This is the coloured top sheet of a corrugated floor that is tied under the base of a small hydraulic arm. Twenty thousand are needed a year.

Positions are in mm from the point under the mast's pivot, x to the rear and y across.
- The board's outline runs through (-185, 78), (-185, 26), (-168, 18), (-130, -40), (-100, -78), (112, -78) and (112, 78).
- The board beneath is single-face A-flute: a 0.25 mm back and a flute that runs across, open on top. This sheet is glued to the flute's crests.
- The mast's two feet, 5 mm thick at y = ±17.5, swing through the sheet within 5 mm of x = 0.
- A piston's head, 8 mm thick at y = 0, dips through it between x = 41 and 55.
- Four cable ties, 2.5 × 1 mm, come up at (-172.5, 69), (82.5, 69), (-90, -69) and (82.5, -69).
- Nothing that moves may rub on the sheet, which carries no load of its own.

No load is the face's own, but it does more than colour and cover the board. Single-face board bends easily along the base, since its flute is open on top. The face closes it and is the floor's second skin, so the floor is stiff only once the two are glued. Card 0.25 mm thick matches the back and is enough; thin paper would not do. One steel-rule die cuts the outline, windows and holes in a single stroke, so they stay in register with each other.

The windows follow what passes through them. Each foot gets 14 × 7 mm: 1 mm free on each side of its thickness and at least 2 mm fore and aft. The piston's head gets 18 × 10 mm, centred at x = 49, which leaves 1 mm at each side and at the front, and 3 mm behind.

The ties pass through round 4 mm holes. A round hole takes the flat tie at any angle, so the pupil need not line it up.

The model, in OpenSCAD:

```openscad
// Floor face.

$fn = 96;

PITCH = 7.5;
STRIP_T = 5;
PIVOT_HOLE = 25;
TIE_HOLES = [[2, 1], [36, 1], [13, -1], [36, -1]];  // hole, side
BASE_W = 150;
MAST_W = 40;
LINER_T = 0.25;
FLOOR_FRONT = -185;
FLOOR_REAR = 112;
FLOOR_W = 156;
FLOOR_CUT = [[-100, -FLOOR_W / 2], [-130, -40], [-168, 18], [FLOOR_FRONT, 26]];
// where the mast's feet and the piston's head would crush the board
FOOT_WINDOW = [14, 7];
HEAD_WINDOW = [18, 10];
HEAD_WINDOW_X = 49;
TIE_HOLE_D = 4;
TIE_T = 1;
RAIL_Y = (BASE_W - STRIP_T) / 2;
MAST_Y = (MAST_W - STRIP_T) / 2;

eps = 0.01;

// Where a rail's hole lies along the base.
function hole_x(hole) = (hole - PIVOT_HOLE) * PITCH;

// Where the ties come up through the floor, just inside the rails.
function tie_spots() =
    [for (tie = TIE_HOLES) [hole_x(tie[0]), tie[1] * (RAIL_Y - STRIP_T / 2 - TIE_T)]];

FLOOR_OUTLINE = concat(
    FLOOR_CUT,
    [[FLOOR_FRONT, FLOOR_W / 2], [FLOOR_REAR, FLOOR_W / 2], [FLOOR_REAR, -FLOOR_W / 2]]
);
FLOOR_WINDOWS = [
    [[0, MAST_Y], FOOT_WINDOW],
    [[0, -MAST_Y], FOOT_WINDOW],
    [[HEAD_WINDOW_X, 0], HEAD_WINDOW]
];

module floor_plan() {
    difference() {
        polygon(FLOOR_OUTLINE);
        for (window = FLOOR_WINDOWS)
            translate(window[0]) square(window[1], center = true);
        for (spot = tie_spots())
            translate(spot) circle(d = TIE_HOLE_D);
    }
}

linear_extrude(height = LINER_T) floor_plan();
```
